Each ear of a robot's head carries a coloured ring as an accent, and at two a head that makes 20 a year. The ear is a round white disc whose side tapers to 68 mm across at a flat shoulder. From this shoulder, the datum, a round boss of 51.7 mm diameter rises by 4 mm, the last of them a 1 mm chamfer. The ring lies on the shoulder round the boss and must neither overhang the shoulder nor stand above the boss. It bears no load, but hands touch it when the helmet, which carries the ears, is pulled off.

As a separate piece the ring can be painted in its own colour, and the ear needs no masking. It is sintered in PA12, like other small painted trim, and glued to the shoulder.

The bore is 52 mm, which gives 0.3 mm of play on the boss for paint and glue. Outside it starts at 67 mm. A foot as wide as the shoulder, 68 mm, could overhang: its play lets the ring sit 0.15 mm off centre, and it would then stand out by as much, besides what sintering adds. The smaller foot lies 0.5 mm inside the shoulder's edge when centred and 0.35 mm at the end of its play, so no overhang catches a finger.

It is 3.5 mm high and so stays 0.5 mm below the boss, whose edge protects the paint. The outer side slopes in to 64 mm at the top. This carries on the ear's taper more steeply and leaves no sharp upright edge.

The glued face is 7.5 mm wide all round, ample for a part without load.

CAD program (FreeCAD, mm):

```python
"""Ear ring."""

import FreeCAD as App
import Part
from FreeCAD import Vector

EAR_D = 72


def turned(profile):
    """Revolves corners (diameter, z) about z."""
    points = [Vector(d / 2, 0, z) for d, z in profile]
    face = Part.Face(Part.makePolygon(points + points[:1]))
    return face.revolve(Vector(0, 0, 0), Vector(0, 0, 1), 360)


ring = turned([(EAR_D - 20, 0), (EAR_D - 5, 0), (EAR_D - 8, 3.5), (EAR_D - 20, 3.5)])  # the foot stays inside the ear's shoulder, EAR_D - 4

result = ring
Part.show(result)
```
